- An open recess in a robot's back where ward staff put down wipes and gloves, up to 2 kg.
- Datum: the floor and the body's vertical axis.
- Rear shell: 3 mm thick, outer radius 247 mm about a point 20 mm behind the axis. Its opening is 287 mm wide, with its lower edge at 531.5 mm and a 33.5 mm radius in both lower corners.
- Above, the body's back falls at 45°, from 791 mm high at 175 mm behind the axis. The cover there is cut to the same 287 mm width.
- Inside the body, leads reach 163 mm behind the axis.
- The outer edge should run flush with the body.
- Wiped daily with disinfectant, so no tight corners.
- In another colour than the white shell.
- 60 a year.

A forming tool would have to be drafted and trimmed along a curved edge that climbs a slope. For 60 a year I print it in PA12 from powder instead, which needs no tool or draft, and paint it.

The hollow is 280 mm wide, with its floor at 535 mm and its back wall 175 mm behind the axis. In the middle that gives a shelf 92 mm deep. Walls are 3 mm, so the back's far side stands at 172 mm and clears the leads by 9 mm. Outside it measures 286 mm, which leaves an even 0.5 mm seam in the shell's opening.

All inner corners have a 30 mm radius, so that a cloth reaches everywhere. The outer edge is cut to the body's own surface, round and slope alike.

A 3 mm thick lap runs under the recess and up both its sides, behind the shell's wall, and reaches about 11 mm past the niche's own walls. It has the shell's inner radius less 0.2 mm for adhesive. So the joint is hidden, and the load goes into a broad bond rather than an edge.

CAD program (CadQuery, mm):

```python
"""Niche."""

import cadquery as cq

STRAIGHT = 20
BODY_R, BELLY_Z = 247, 340
SIDE_X = 178
RIDGE_Y, RIDGE_Z = -32, 998  # the top falls at 45 degrees to both sides of the ridge
HEEL_R = 25
WALL = 3
BOND = 0.2
NICHE_HALF, NICHE_Y, NICHE_Z, NICHE_R, NICHE_LAP = 140, 175, 535, 30, 12


def niche_room(grow):
    """The niche's hollow, grown all round."""
    return (
        cq.Workplane("XY", origin=(0, NICHE_Y - grow, NICHE_Z - grow))
        .box(2 * (NICHE_HALF + grow), 150, 400, centered=(True, False, False))
        .edges("not (>Y or >Z)")
        .fillet(NICHE_R + grow)
    )


# the rear of the body, from the ridge back to the rounded heel
body = cq.Workplane("XY", origin=(0, STRAIGHT, BELLY_Z)).circle(BODY_R).extrude(RIDGE_Z - BELLY_Z + 10)
skin = (
    cq.Workplane("YZ")
    .polyline([
        (RIDGE_Y, BELLY_Z),
        (RIDGE_Y + 350, BELLY_Z),
        (RIDGE_Y + 350, RIDGE_Z - 350),
        (RIDGE_Y, RIDGE_Z),
    ])
    .close()
    .extrude(SIDE_X, both=True)
    .intersect(body)
)
heel_y = STRAIGHT + BODY_R
skin = (
    skin.edges(cq.selectors.NearestToPointSelector((0, heel_y, RIDGE_Z + RIDGE_Y - heel_y)))
    .fillet(HEEL_R)
)

# bonded inside the rear shell
lap = (
    cq.Workplane("XY", origin=(0, STRAIGHT, NICHE_Z - WALL - NICHE_LAP))
    .circle(BODY_R - WALL - BOND)
    .circle(BODY_R - 2 * WALL - BOND)
    .extrude(125)
    .intersect(niche_room(WALL + NICHE_LAP - 1))
)

result = niche_room(WALL).intersect(skin).union(lap).cut(niche_room(0))
```
